- Job: fills the gap under each of the four feet of a palletizing robot's cast base, which is bolted to a welded stand with an unmachined top.
- Gaps run from 0.3 to 3 mm, typically 1.5. The feet must end up in one plane within 0.2 mm.
- Datum: the base's centre. One foot covers x 210 to 340 and y 210 to 321 mm, with a rounded outer corner. The other three are its mirror images.
- Two M20 bolts pass through each foot, at (305, 232) and (250, 290).
- An M20 lifting eyebolt is screwed into each foot from above at (306, 287), the centre of the outer corner's rounding. It ends 10 mm above the foot's underside.
- Three locating pins touch the feet's outer sides, two at x = -340 and one at y = -321, and must stay free.
- Load: up to 26 kN on one foot, besides the bolts' clamping.
- Damp hall; the joint cannot be repainted.
- 2,400 a year.

The joint needs a flat piece in a choice of thicknesses, so I cut it by laser from galvanised sheet. Sheet comes in steps, and the zinc protects a face that no brush reaches. The usual piece is 1.52 mm; others are picked for each foot.

It covers nearly the whole foot, from 210 to 338 mm and from 210 to 319. That leaves 2 mm to the locating pins, so a shim never holds the base off them. On some 12,800 mm² the 26 kN makes 2 MPa. The outer corner is rounded to 32 mm to stay inside the foot's.

Two 24 mm holes pass the M20 bolts. The sheet has no top or bottom, so a piece turned over fits the mirrored feet and one outline serves all four.

The part in FreeCAD (millimetres):

```python
"""Foot shim."""

import FreeCAD as App
import Part
from FreeCAD import Vector

CLEARANCE = {4: 4.5, 5: 5.5, 6: 6.6, 8: 9, 10: 11, 12: 13.5, 16: 17.5, 20: 24}


def corners_of(width, height):
    return [(u * width / 2, v * height / 2) for u, v in ((1, 1), (-1, 1), (-1, -1), (1, -1))]


BASE_BOLTS = corners_of(610, 464) + corners_of(500, 580)
RELIEF_WIDTH = 420
EYEBOLTS = corners_of(612, 574)
FOOT_SHIM = 1.52  # picked from 0.3 to 3 for each foot, to bring the four into one plane within 0.2

inner, (x, y) = RELIEF_WIDTH / 2 + 5, EYEBOLTS[0]

low = inner - 5
shim = Part.makeBox(x + 32 - low, y + 32 - low, FOOT_SHIM, Vector(low, low, 0))


def at_eyebolt(edge):
    return edge.CenterOfMass.x > x + 1 and edge.CenterOfMass.y > y + 1


def upright(edge):
    return edge.BoundBox.ZLength > FOOT_SHIM / 2


shim = shim.makeFillet(5, [e for e in shim.Edges if upright(e) and not at_eyebolt(e)])
shim = shim.makeFillet(32, [e for e in shim.Edges if upright(e) and at_eyebolt(e)])

holes = [Part.makeCylinder(CLEARANCE[20] / 2, FOOT_SHIM + 2, Vector(u, v, -1)) for u, v in BASE_BOLTS[::4]]

result = shim.cut(holes)
Part.show(result)
```
